- Job: connects one end of a row of three LR44 cells in a toy's cell holder, and presses on them. One sits at each end of the row.
- Datum: the corner where the bay's end wall meets the underside of its roof. The wall has 0.7 degrees of draft, so at the open side it stands about 0.15 mm further back; distances from the wall are taken from its plane there.
- Cells: 11.6 mm across, 5.0 to 5.4 mm long each; axis 6.2 mm below the roof. With the longest cells, the row ends 2.4 mm from the wall. The end face is flat to a radius of 4.5 mm.
- Cells are pushed in from the open side, 12.8 mm below the roof.
- Shoulders beside the contact leave 7 mm of width.
- Roof: 1.4 mm thick, with a slot of 2.6 x 1.1 mm beside the wall. A bar 1.5 mm high stands on the roof over the slot's cell side, 0.4 mm from the plane of the wall.
- A lead 0.8 mm thick is soldered on above the bar.
- Force on the cells: 1.5 to 4 N over all cell lengths. Current: 160 mA peak.
- 400,000 a year.

Three short cells shrink the row by 1.2 mm, so each contact must follow 0.6 mm and still press. That calls for a long, soft leaf. I stamp it from 0.2 mm stainless 301 and nickel plate it for soldering and contact.

The leaf is 5 mm wide and rises at 15 degrees to a rounded crest about 9.3 mm from the roof. This is 3 mm off the cell's axis, still on its flat face. The shape given is the pressed one, with its crest drawn 0.1 mm into the longest cells; the free leaf stands 1.4 mm further out at the crest. So long cells press it back 1.5 mm, and short ones 0.9 mm. Stiffness is about 3 x 193,000 x 0.00333 / 9.3³ = 2.4 N/mm, so it presses with 3.6 N on long cells and 2.2 N on short ones. The tag is weakest: between wall and bar it takes about 22 N mm, or 22 / 0.016 = 1,400 MPa, which needs extra-hard strip and a test.

Past the crest a 2.5 mm tail slopes back and leads the cells in. The tag narrows to 2.4 mm for the slot, which leaves shoulders against the roof. Its 1 mm eye lies 4.2 mm up, clear of the bar.

The model, in OpenSCAD:

```openscad
/* Contact. A bowed leaf as the cells press it: its shoulder lies at the origin, in the corner of wall and roof, its solder tag toward -X, its bow toward +Z. The wall's plane at the open side is at Z = -0.15. Its tail leads the cells in. */

$fn = 96;

PLAY = 0.15;
CONTACT_T = 0.2;
CONTACT_W = 5;
CONTACT_BOW = 2.4;
CONTACT_BEND = 15;
CONTACT_CREST = 60;
CONTACT_R = 0.8;
CONTACT_TAG = [2.4, 5.6];
CONTACT_EYE = 4.2;
CONTACT_EYE_D = 1;
CONTACT_BACK = 1;
CONTACT_TAIL = 2.5;
CONTACT_KNEE = 1 - cos(CONTACT_BEND);
CONTACT_LEG = (CONTACT_BOW + 0.1 - PLAY - CONTACT_T - (2 * CONTACT_R + CONTACT_T) * CONTACT_KNEE) / sin(CONTACT_BEND);

eps = 0.01;
steps = 24;

// Points of an arc from one angle to another.
function arc(centre, radius, start, end) =
    [for (i = [0:steps]) let (a = start + (end - start) * i / steps)
        centre + radius * [cos(a), sin(a)]];

// The leaf's line at a height above its lower face, from tag to tail.
function face(height) =
    let (
        knee = [CONTACT_BACK, CONTACT_R + CONTACT_T],
        crest = [
            CONTACT_BACK + (2 * CONTACT_R + CONTACT_T) * sin(CONTACT_BEND) + CONTACT_LEG * cos(CONTACT_BEND),
            CONTACT_BOW + 0.1 - PLAY - CONTACT_T - CONTACT_R
        ],
        fall = CONTACT_BEND - CONTACT_CREST,
        bow = arc(crest, CONTACT_R + height, 90 + CONTACT_BEND, 90 + fall)
    )
    concat(
        [[-CONTACT_TAG[1], height]],
        arc(knee, CONTACT_R + CONTACT_T - height, -90, -90 + CONTACT_BEND),
        bow,
        [bow[steps] + CONTACT_TAIL * [cos(fall), sin(fall)]]
    );

module leaf() {
    lower = face(0);
    upper = face(CONTACT_T);
    rotate([90, 0, 0])
        linear_extrude(CONTACT_W, center = true)
            polygon(concat(lower, [for (i = [len(upper) - 1:-1:0]) upper[i]]));
}

difference() {
    leaf();

    // Solder tag
    for (way = [1, -1])
        translate([-(CONTACT_TAG[1] + eps) / 2, way * (CONTACT_TAG[0] + CONTACT_W) / 2, 0])
            cube([CONTACT_TAG[1] + eps, CONTACT_W, 2], center = true);

    // Eye
    translate([-CONTACT_EYE, 0, 0])
        cylinder(d = CONTACT_EYE_D, h = 2, center = true);
}
```
